- The foot pedal of a hydraulic hand-set jack on a building-site machine; 300 a year.
- Datum: the pump rocker's pivot, with distances along the rocker.
- The rocker offers a flat face 24 mm wide that ends at 50 mm, with M6 threads at 26 and 42 mm.
- The pump's two ears flank the rocker and reach 12 mm round the pivot.
- The pivot lies 100 mm inside the machine's rear panel. The pedal passes through an opening 60 mm wide and must give a boot something to tread on outside.
- It rests 20 degrees above level and swings down 35 degrees.
- Pumping takes about 300 N. Allow for a worker who stands on the tip with 800 N.
- Muddy boots, mortar and water.

Standing on the tip decides this part, not pumping. A flat bar 36 × 10 mm that ends 180 mm from the pivot bends over the rocker's end: 800 N × 130 mm / 600 mm³ = 173 MPa. S355 leaves a factor of two, where S235 would leave 1.4.

At rest the pivot-to-panel distance uses up 106 mm of the length, so the 180 mm leaves about 70 mm of tread outside. The 36 mm width has 12 mm free on each side of the opening. The inner end starts at 16 mm, clear of the pump's ears.

It is one laser-cut blank with no bends. Two 6.6 mm holes take the M6 bolts, and the corners are rounded to 6 mm for boots and shins. Tumbling breaks the cut edges before powder coating.

At the bottom of its swing the tread slopes 15 degrees down and outward. On a plain face a boot would need a friction of 0.27 to stay on, and mud on smooth, wet paint may not give that. So three weld beads, 2 mm high and 8 mm wide, cross the top face at 130, 150 and 170 mm from the pivot for the sole to catch on. They are laid before coating, stop 3 mm short of the bar's edges, and stay outside the panel through the whole swing.

CAD program (CadQuery, mm):

```python
"""Pedal. X runs along the rocker from its pivot; z = 0 is the rocker's flat face, 8 mm above the pivot."""

import cadquery as cq

CLEAR = {4: 4.5, 6: 6.6, 8: 9, 10: 11, 12: 13.5, 16: 17.5}
PEDAL_SPAN = (16, 180)
PEDAL_W = 36
PEDAL_T = 10
PEDAL_HOLES = (26, 42)
PEDAL_GRIPS = (130, 150, 170)  # weld beads across the tread
GRIP_L = 30
GRIP_H = 2
GRIP_R = 5  # of the bead's round top, which makes it 8 mm wide


pedal = (
    cq.Workplane("XY")
    .center(sum(PEDAL_SPAN) / 2, 0)
    .rect(PEDAL_SPAN[1] - PEDAL_SPAN[0], PEDAL_W)
    .extrude(PEDAL_T)
    .edges("|Z")
    .fillet(6)
    .faces(">Z")
    .workplane(origin=(0, 0, PEDAL_T))
    .pushPoints([(x, 0) for x in PEDAL_HOLES])
    .hole(CLEAR[6])
)

grips = (
    cq.Workplane("XZ", origin=(0, 0, PEDAL_T + GRIP_H - GRIP_R))
    .pushPoints([(x, 0) for x in PEDAL_GRIPS])
    .circle(GRIP_R)
    .extrude(GRIP_L / 2, both=True)
)

result = pedal.union(grips)
```
